Needed: 20,000 pressure rings a year for the underside of a basin deck.

The ring slides on a 32 mm threaded shank that stands in a 35 mm deck hole, up to 1.5 mm off centre. A 2 mm rubber washer, 50 mm outside and 32 mm inside, lies between it and the deck. From below, two M4 screws press on it, 20.5 mm from the shank's axis and opposite each other. Together they must hold at least 570 N. The space under the deck is 60 mm across. At fitting, the ring is passed over a hose end beside a second hose, which needs a 30.3 mm opening. The place is damp now and then.

Two screw tips would dig into rubber, so this ring takes their force and spreads it. Structural steel S355, 3 mm thick, is stiff and cheap for a hidden part. Zinc plating covers the occasional damp.

The 50 mm outside matches the rubber washer and stays within the 60 mm space when the shank is off centre. The 32.5 mm bore slides freely over the thread and passes the hose ends.

Between these edges the face runs from 16.25 to 25 mm radius. The screws press from 18.5 to 22.5 mm, well inside it, and their centres lie outside the hole's edge even when it is shifted by 1.5 mm. The force therefore goes almost straight up into the deck. One stroke in a compound die pierces and blanks the ring.

CAD program (FreeCAD, mm):

```python
"""Steel washer."""

import FreeCAD as App
import Part
from FreeCAD import Vector

WASHER_D = 50
WASHER_BORE = 32.5
WASHER_T = 3

disc = Part.makeCylinder(WASHER_D / 2, WASHER_T)
bore = Part.makeCylinder(WASHER_BORE / 2, WASHER_T + 2, Vector(0, 0, -1))

result = disc.cut(bore)
Part.show(result)
```
